- Second bar of the parallelogram that keeps a gripper's finger upright while it swings 60 degrees.
- Datum: the pivot axis at the palm, along y; y = 0 in the middle of the hand.
- The other pivot, at the finger, is parallel and 25 mm away.
- At both ends the link runs between two cheeks whose inner faces stand at y = ±11.3.
- Each cheek turns on a shoulder screw, 3 mm across and 3.5 long, with an M2 thread 3.5 long. The screw's shoulder must seat on the link at y = ±11 and stay tight.
- The finger's slot leaves a radius of 4 mm round its pivot.
- Worst load: 42 N of pull along the link, with the servo stalled on shut jaws.
- 80 a year.

Four short screws, two at each end, replace two long pins. The link can then be one solid bar as wide as the gap allows: 22 mm between cheeks 22.6 apart, which also keeps the finger from twisting.

Its outline is a plain slot shape, 25 mm between centres and 6.8 wide, so it turns inside the finger's 4 mm radius with 0.6 to spare. Each end takes two M2 brass inserts, flush with the side faces, and the screws' shoulders seat on that brass. On bare plastic the seats would settle and the screws work loose.

I print it in PETG lying on its side, so that the insert holes stand upright and come out round. About 2 mm of plastic is left round each. Through the pivots the section is still about 118 mm², so 42 N gives less than 0.4 MPa. Width and inserts set the size, and strength follows.

The part in OpenSCAD (millimetres):

```openscad
// Finger link.

$fn = 96;

eps = 0.01;
SIDES = [1, -1];
INSERT_LENGTH = 4;
INSERT_SEAT = 2.9;  // the small ones carry pivots, and their knurls are melted into a tighter hole
CRANK = 25;
LINK_HALF = 11;
LINK_R = 3.4;

// Seat for a heat-set insert whose outer end lies at the origin, going down along -z.
module insert_hole(more = 1.5) {
    depth = INSERT_LENGTH + more;
    translate([0, 0, -depth])
        cylinder(d = INSERT_SEAT, h = depth + eps);
}

module link() {
    difference() {
        rotate([90, 0, 0])
            linear_extrude(2 * LINK_HALF, center = true)
                hull()
                    for (z = [0, -CRANK])
                        translate([0, z])
                            circle(LINK_R);

        // at the palm, then at the finger
        for (z = [0, -CRANK], side = SIDES)
            translate([0, side * LINK_HALF, z])
                rotate([-90 * side, 0, 0])
                    insert_hole();
    }
}

link();
```
